- Purpose: the flexing, gas-tight wall between two rigid necks of a vacuum coupling.
- Datum: the plane midway between the necks.
- Necks, stainless 304, bore 60.2 mm: each ends in a flared rim 74 across, 1.5 long, with an R0.5 edge. The seat, from 70.5 to 74 across, leans back 4° and meets the rim's diameter 23.16 mm from the datum. The joint is closed from outside, on the rim.
- Room: inside 95 across; clamps begin 26.8 mm from the datum.
- Movement, one at a time: 9.9 mm shorter, 4.9 mm longer, 7° of bend, 1.5 mm sideways, for 5,000 full strokes.
- Force: 150 N at most for 9.9 mm of compression.
- Pressure: full vacuum inside, or 0.5 bar gauge.
- Gas and heat: dry exhaust, −20 to 150 °C.
- 1,000 a year.

Hand force wants a thin wall and tall folds; the atmosphere wants the reverse. Strip of 316L, 0.15 mm thick, is my compromise. It is ductile enough to be rolled, seam welded and hydroformed in split dies, to crests 1.31 times the root diameter.

Seven roots at 63.5 mm stay clear of the bore. Between them stand six crests at 83.5 mm, 7.1 mm apart. The wall averages 0.14 mm after forming. Taken as guided strips, the twelve full flanks give about 11.7 N/mm, or 116 N at 9.9 mm.

One atmosphere bends a flank to about 250 MPa, above annealed yield, so the piece is left hard from forming. Fatigue life and pressure strength are still to be tested.

Each end flank stops at the neck's rim, near half a fold's height, where a flank bends least. Its edge turns over the rim into a 1.4 mm cuff, so the weld sits on solid metal. The bends are R0.4 outside, with a flat land between them, as our former leaves them.

The part in FreeCAD (millimetres):

```python
"""Bellows. The corners are those of the ply's vacuum side, four round each root; the brief's datum is the plane z = 24.85."""

import FreeCAD as App
import Part
from FreeCAD import Vector
from math import cos, radians, tan

FLARE_D = 74
RIM_R = 0.5  # the ply turns over this edge
CREST_D, ROOT_D = 83.5, 63.5
FOLDS, PITCH = 7, 7.1  # seven roots and six crests
PLY = 0.14
FOLD_R = 0.4  # this shop's former leaves a land between two such radii
LEAN = tan(radians(4))  # of the flanks, as they leave the dies
CUFF_L = 1.4
MEAN_D = (CREST_D + ROOT_D) / 2
FLANK_AT = PITCH / 4 - PLY / 2  # the middle of a crest to the vacuum side of its flank, on the mean diameter

crest_d = CREST_D - 2 * PLY
corners = []
for k in range(FOLDS):
    before, after = crest_d if k else FLARE_D, crest_d if k < FOLDS - 1 else FLARE_D
    for d, crest, side in ((before, k, 1), (ROOT_D, k, 1), (ROOT_D, k + 1, -1), (after, k + 1, -1)):
        corners.append(Vector(d / 2, 0, crest * PITCH + side * (FLANK_AT + (MEAN_D - d) / 2 * LEAN)))
radii = ([FOLD_R, FOLD_R, FOLD_R - PLY, FOLD_R - PLY] * FOLDS)[:-2]
radii = [RIM_R, *radii, RIM_R]
points = [corners[0] - Vector(0, 0, CUFF_L), *corners, corners[-1] + Vector(0, 0, CUFF_L)]


def ply_side(offset):
    """Edges of the rounded profile, moved outwards from the vacuum side by offset."""
    edges = []
    at = points[0] + Vector(offset, 0, 0)
    for a, p, b, r in zip(points, points[1:], points[2:], radii):
        u = (p - a).normalize()
        v = (b - p).normalize()
        half = u.getAngle(v) / 2
        arc = (
            (p - u * (r * tan(half)), u),
            (p + (v - u).normalize() * (r / cos(half) - r), u + v),
            (p + v * (r * tan(half)), v),
        )
        start, middle, end = [q + Vector(t.z, 0, -t.x).normalize() * offset for q, t in arc]
        edges.append(Part.LineSegment(at, start).toShape())
        edges.append(Part.Arc(start, middle, end).toShape())
        at = end
    edges.append(Part.LineSegment(at, points[-1] + Vector(offset, 0, 0)).toShape())
    return edges


bottom, top = [Part.LineSegment(p, p + Vector(PLY, 0, 0)).toShape() for p in (points[0], points[-1])]
profile = Part.Wire([*ply_side(0), top, *reversed(ply_side(PLY)), bottom])
bellows = Part.Face(profile).revolve(Vector(0, 0, 0), Vector(0, 0, 1), 360)

result = bellows
Part.show(result)
```
